Design the fixed rail of a window's friction stay. It is screwed into an 18 mm wide groove in the frame, outdoors. Measure from its foot end and from the frame's face.

- An arm pivots at 25 mm on a seat 6.3 mm high; its rivet has a 5 mm shoulder and a 4 mm tail. It loads the seat with 250 N, briefly 500 N. The arm's rib sweeps 5.5 mm above the frame.
- A slider runs from 411 to 574 mm. Its feet are 15.6 mm wide, up to 4 mm high, and pull upward with up to 250 N. Its neck is 10.8 mm wide; its flange starts at 5.3 mm. A steel plate in it, 1.7 to 3.2 mm high, must be stopped at 411.3 mm.
- An end cap has its back wall at 608.1 mm, a 4 mm rivet at 594 mm, set flush underneath, and a screw slot from 577.5 to 583.5 mm.
- Frame screws are ST4.8, heads 9.5 x 3.7 mm.

We need 200,000 a year. Our roll-forming line can't cut.

One pressed piece can be rail, pivot seat and stop. I use 1 mm stainless 304 in a progressive die, since a rolled rail would need the seat and stop added.

The section is 18 x 5 mm outside and 16 x 3 mm inside, which leaves the slider's feet 0.2 mm a side. The lips stand 11.4 mm apart, 0.3 mm clear of the neck on each side, and their undersides at 4 mm take the slider's lift.

A bridge raised from the floor makes the pivot seat. It is 10.8 mm wide, almost all that the lips let pass, because this is the most loaded spot. A second, low bridge has its square edge at 411.3 mm and overlaps the slider's plate by 1.1 mm in height.

Round screw holes of 5 mm lie at 4.6, 210 and 394 mm, outside the slider's run. A 10 mm slot lies under the cap's slot. The cap rivet's hole is countersunk from the back to 6 mm.

The part in OpenSCAD (millimetres):

```openscad
// Track. Along x from the foot end.

$fn = 96;
eps = 0.001;

FOOT_AT = 25;
OPEN = 38.3;
STRUT_KNEE = 253.5; // foot to brace pivot
BRACE = 251.5;
TRACK_L = 608;
TRACK_W = 18;
TRACK_H = 5;
TRACK_T = 1;
LIP_GAP = 11.4;
FIXING_D = 5;
TRACK_HOLES = [4.6, 210, 394];
TRACK_SLOT_AT = 578.5;
TRACK_SLOT_L = 10;
BRIDGE_L = 29.5; // the bridge under the foot of the strut, as wide as the lips let pass
BRIDGE_W = 10.8;
STOP_L = 10; // a low bridge across the track; its cut edge stops the slider's steel core
STOP_W = 4;
STOP_H = 1.8;
GAP = 0.6;
LOW = 6.9; // underside of the arm that pivots on the seat
TAIL_D = 4;
PLAY = 0.1;
SINK_ANGLE = 120;
CAP_RIVET_AT = 594;
CAP_RIVET_HEAD = 6;
SLIDER_FROM = -9;
TAIL_HOLE = TAIL_D + PLAY;
BRIDGE_TOP = LOW - GAP;

knee = [STRUT_KNEE * sin(OPEN), FOOT_AT + STRUT_KNEE * cos(OPEN)];
brace_pin = [0, knee.y + sqrt(pow(BRACE, 2) - pow(knee.x, 2))];
STOP_AT = brace_pin.y + SLIDER_FROM - STOP_W / 2;

// What lies under a lanced bridge's upper face (z = TRACK_T) or lower face (z = 0).
module bridge(length, width, rise, z) {
    half = (length + (2 * z - TRACK_T) * tan(45 / 2)) / 2;
    rotate([90, 0, 0])
        linear_extrude(width, center = true)
            polygon([
                [-half, z - eps], [half, z - eps], [half, z],
                [half - rise, z + rise], [rise - half, z + rise], [-half, z]
            ]);
}

module arches(z, extra = 0) {
    translate([FOOT_AT, 0, 0])
        bridge(BRIDGE_L, BRIDGE_W + extra, BRIDGE_TOP - TRACK_T, z);
    translate([STOP_AT, 0, 0])
        rotate([0, 0, 90])
            bridge(STOP_L, STOP_W + extra, STOP_H, z);
}

module rounded(width, height, r) {
    translate([-width / 2, 0])
        offset(r = r)
            offset(delta = -r)
                square([width, height]);
}

module inside() {
    translate([0, TRACK_T])
        rounded(TRACK_W - 2 * TRACK_T, TRACK_H - 2 * TRACK_T, TRACK_T);
}

module lip_gap() {
    translate([0, TRACK_H])
        square([LIP_GAP, TRACK_H], center = true);
}

module channel() {
    rotate([90, 0, 90])
        linear_extrude(TRACK_L)
            difference() {
                rounded(TRACK_W, TRACK_H, 2 * TRACK_T);
                inside();
                lip_gap();
            }
}

module holes() {
    translate([0, 0, -eps])
        linear_extrude(BRIDGE_TOP + 2 * eps) {
            for (x = TRACK_HOLES)
                translate([x, 0])
                    circle(d = FIXING_D);
            hull()
                for (side = [-1, 1])
                    translate([TRACK_SLOT_AT + side * (TRACK_SLOT_L - FIXING_D) / 2, 0])
                        circle(d = FIXING_D);
            translate([FOOT_AT, 0])
                circle(d = TAIL_HOLE);
        }
}

// countersunk from below
module cap_rivet_hole() {
    slope = tan(SINK_ANGLE / 2);
    sink_r = CAP_RIVET_HEAD / 2 + eps * slope;
    translate([CAP_RIVET_AT, 0, -eps]) {
        cylinder(h = TRACK_H + 2 * eps, d = TAIL_HOLE);
        cylinder(h = sink_r / slope, r1 = sink_r, r2 = 0);
    }
}

module track() {
    difference() {
        // lanced bridges: the strut's foot, and the slider's stop
        union() {
            channel();
            arches(TRACK_T);
        }
        arches(0, extra = 2 * eps);

        holes();
        cap_rivet_hole();
    }
}

track();
```
